- Two links of a prosthetic knee are tied together by this axle, and a body turns on it between them. Datum: mid length.
- The body has two lined bushes of 10 mm bore, each 10 mm long, with outer ends 20.4 mm from the middle.
- The links' inner faces must stand 43 mm apart. Each link has an 8.5 mm bore with a 0.3 mm lead-in chamfer, through a floor 4.2 mm thick.
- An M6 × 10 screw holds each link from outside. The links must not turn on the axle.
- Worst walking load: 4.4 kN across one end, at the link; 1.7 times that in the proof test.
- The bearing is greased but unsealed, and sweat reaches it.
- 3,000 a year.

The load acts 8.1 mm outside the bush's middle, where the axle is already hollow for the screw. With an M6 thread in a 9.96 mm journal, 4.4 kN × 8.1 mm / 84 mm³ = 420 MPa. Stainless 420 hardened to 48 HRC has the strength for this, and gives the lined bushes a hard surface to run on.

The axle is turned and tapped from bar, then hardened. Journal, shoulders and ends are ground in one holding, so that both links sit on one line.

The ends step down to 8.53 mm for a press fit in the links. They are 4 mm long in a 4.2 mm floor, so each screw pulls its link hard against the shoulder. A sharp corner at the step would start cracks. It gets a 0.25 mm radius, which fits inside the link's chamfer.

CAD program (FreeCAD, mm):

```python
"""Front axle."""

import FreeCAD as App
import Part
from FreeCAD import Vector
from math import radians, tan

AXLE, AXLE_PLAY = 10, 0.04
FRONT_INNER = 21.5  # half the width between the front links
SEAT_D, SEAT_LENGTH, SEAT_GRIP, SEAT_LEAD, SEAT_ROOT = 8.5, 4, 0.03, 0.3, 0.25
FRONT_THREAD = 6
FRONT_TAPPED = 11
FRONT_DRILLED = 15
FRONT_AXLE_LENGTH = 2 * (FRONT_INNER + SEAT_LENGTH)


def round_piece(*corners):
    """A round piece about the z axis, from the (radius, z) corners of its half section."""
    points = [Vector(r, 0, z) for r, z in corners]
    section = Part.Face(Part.makePolygon(points + points[:1]))
    return section.revolve(Vector(0, 0, 0), Vector(0, 0, 1), 360)


def tapped_end(thread, pitch, tapped, drilled):
    """The room of a blind tapped hole that goes down from z = 0."""
    core = (thread - pitch) / 2
    return round_piece((0, 0), (thread / 2, 0), (thread / 2, -tapped), (core, -tapped), (core, -drilled), (0, -drilled - core * tan(radians(20))))


def front_axle_profile():
    """The front axle's outside from its shoulder to one end, as (radius, z)."""
    half, journal, seat = FRONT_AXLE_LENGTH / 2, (AXLE - AXLE_PLAY) / 2, (SEAT_D + SEAT_GRIP) / 2
    return [(journal, FRONT_INNER), (seat, FRONT_INNER), (seat, half - SEAT_LEAD), (seat - SEAT_LEAD, half)]


half = FRONT_AXLE_LENGTH / 2
upper = front_axle_profile()
lower = [(r, -z) for r, z in reversed(upper)]
part = round_piece((0, -half), *lower, *upper, (0, half))

# the roots of both seats
seat = (SEAT_D + SEAT_GRIP) / 2
roots = [
    e for e in part.Edges
    if isinstance(e.Curve, Part.Circle)
    and abs(e.Curve.Radius - seat) < 1e-4
    and abs(abs(e.CenterOfMass.z) - FRONT_INNER) < 1e-4
]
part = part.makeFillet(SEAT_ROOT, roots)

top_hole = tapped_end(FRONT_THREAD, 1, FRONT_TAPPED, FRONT_DRILLED)
bottom_hole = top_hole.copy()
top_hole.Placement = App.Placement(Vector(0, 0, half), App.Rotation())
bottom_hole.Placement = App.Placement(Vector(0, 0, -half), App.Rotation(Vector(1, 0, 0), 180))
part = part.cut(top_hole).cut(bottom_hole)

result = part
Part.show(result)
```
